The rope drum of our lifeline needs its rear side. Five layers of 5 mm wire rope press against it, out to a radius of 83 mm. Behind it sits a plastic cup that holds the rewind spring, and this cup must not take the rope's push alone.

Seen from the front, with the drum's axis as datum and angles from the right:

- Hub: six M4 threads on a radius of 55 mm, every 60° from 0°. Countersunk screws come from behind, heads 9 mm across.
- Cup: four 3 mm countersunk screws from the rope's side, radius 84.5 mm, at 45° and every 90°. Its collar, 38.5 mm across, passes through the middle. The plate lies in a recess 181 mm wide.
- Rope anchor: a steel tab 32 mm wide, centred 1.5 mm left, from 39 to 44 mm above the axis. It may pull outward with 7.5 kN.
- A 4 mm pin at radius 67.5 mm, 160°, held elsewhere.

We build 10,000 a year, for outdoor use.

A flat disc does this job, so it is blanked and pierced in one die from 6061-T6 aluminium, then drilled and countersunk in a jig and painted.

The M4 heads settle the thickness. Their cones are 2.3 mm deep and must lie flush against the cup, so 3 mm leaves a short straight land under each; 2 mm would not hold them. The tab then bears on 32 × 2.8 mm: 7.5 kN / 89.6 mm² = 84 MPa, which the alloy takes easily.

The disc is 180 mm across, which fills the cup's recess with 0.5 mm to spare and stands 7 mm above the rope. The cup's screws are countersunk on the other face, so that the rope finds no edge.

The slot for the tab is 5.4 mm wide, and its round ends lie outside the tab's corners. The middle hole is 39 mm and clears the collar; the pin's hole is 4.6 mm, since the pin is held elsewhere.

The model, in FreeCAD:

```python
"""Drum plate. The drum's rear side, which keeps the rope's spreading force off the spring cup."""

from math import cos, radians, sin
import FreeCAD as App
import Part
from FreeCAD import Vector


def polar(radius, angle):
    return radius * cos(radians(angle)), radius * sin(radians(angle))


HALF_WIDTH = 13
FLANGE_T = 3
DRUM_PLATE_R = 90
CUP_COLLAR_D = 38.5
DRUM_FACE = HALF_WIDTH + FLANGE_T
HUB_SCREW_R = 55
HUB_SCREWS = [polar(HUB_SCREW_R, 60 * k) for k in range(6)]
ANCHOR_Y = 39
ANCHOR_T = 5
ANCHOR_TAB = 32
ANCHOR_MIDDLE = -1.5
RESERVE_AT = polar(67.5, 160)
RESERVE_D = 4
LID_SCREW_R = 84.5
LID_SCREWS = [polar(LID_SCREW_R, 45 + 90 * k) for k in range(4)]


def head_diameter(d):
    """The room for a countersunk screw whose head lies flush with the face."""
    return 2.24 * d + 0.2


def slot(x, y, z, length, width, height):
    """An upright slot along x, centred on x and y, with its overall length."""
    r = width / 2
    left = x - length / 2 + r
    right = x + length / 2 - r
    a = Vector(left, y - r, z)
    b = Vector(right, y - r, z)
    c = Vector(right, y + r, z)
    d = Vector(left, y + r, z)
    outline = Part.Wire([
        Part.LineSegment(a, b).toShape(),
        Part.Arc(b, Vector(right + r, y, z), c).toShape(),
        Part.LineSegment(c, d).toShape(),
        Part.Arc(d, Vector(left - r, y, z), a).toShape(),
    ])
    return Part.Face(outline).extrude(Vector(0, 0, height))


def countersunk_hole(d, head_d, start, direction):
    """A hole through the plate with a 90 degree countersink at its start."""
    return [
        Part.makeCylinder(d / 2, FLANGE_T, start, direction),
        Part.makeCone(head_d / 2, 0, head_d / 2, start, direction),
    ]


# A side of the drum, with the slot for a tab of the anchor plate.
base = Vector(0, 0, -DRUM_FACE)
plate = Part.makeCylinder(DRUM_PLATE_R, FLANGE_T, base)
cuts = [
    Part.makeCylinder((CUP_COLLAR_D + 0.5) / 2, FLANGE_T, base),
    slot(
        ANCHOR_MIDDLE,
        ANCHOR_Y + ANCHOR_T / 2 + 0.15,
        -DRUM_FACE,
        ANCHOR_TAB + ANCHOR_T + 0.4,
        ANCHOR_T + 0.4,
        FLANGE_T,
    ),
    Part.makeCylinder(RESERVE_D / 2 + 0.3, FLANGE_T, Vector(*RESERVE_AT, -DRUM_FACE)),
]

for x, y in HUB_SCREWS:
    cuts += countersunk_hole(4.5, head_diameter(4), Vector(x, y, -DRUM_FACE), Vector(0, 0, 1))
for x, y in LID_SCREWS:
    cuts += countersunk_hole(3.2, head_diameter(2.5), Vector(x, y, -HALF_WIDTH), Vector(0, 0, -1))

for tool in cuts:
    plate = plate.cut(tool)

result = plate.removeSplitter()
Part.show(result)
```
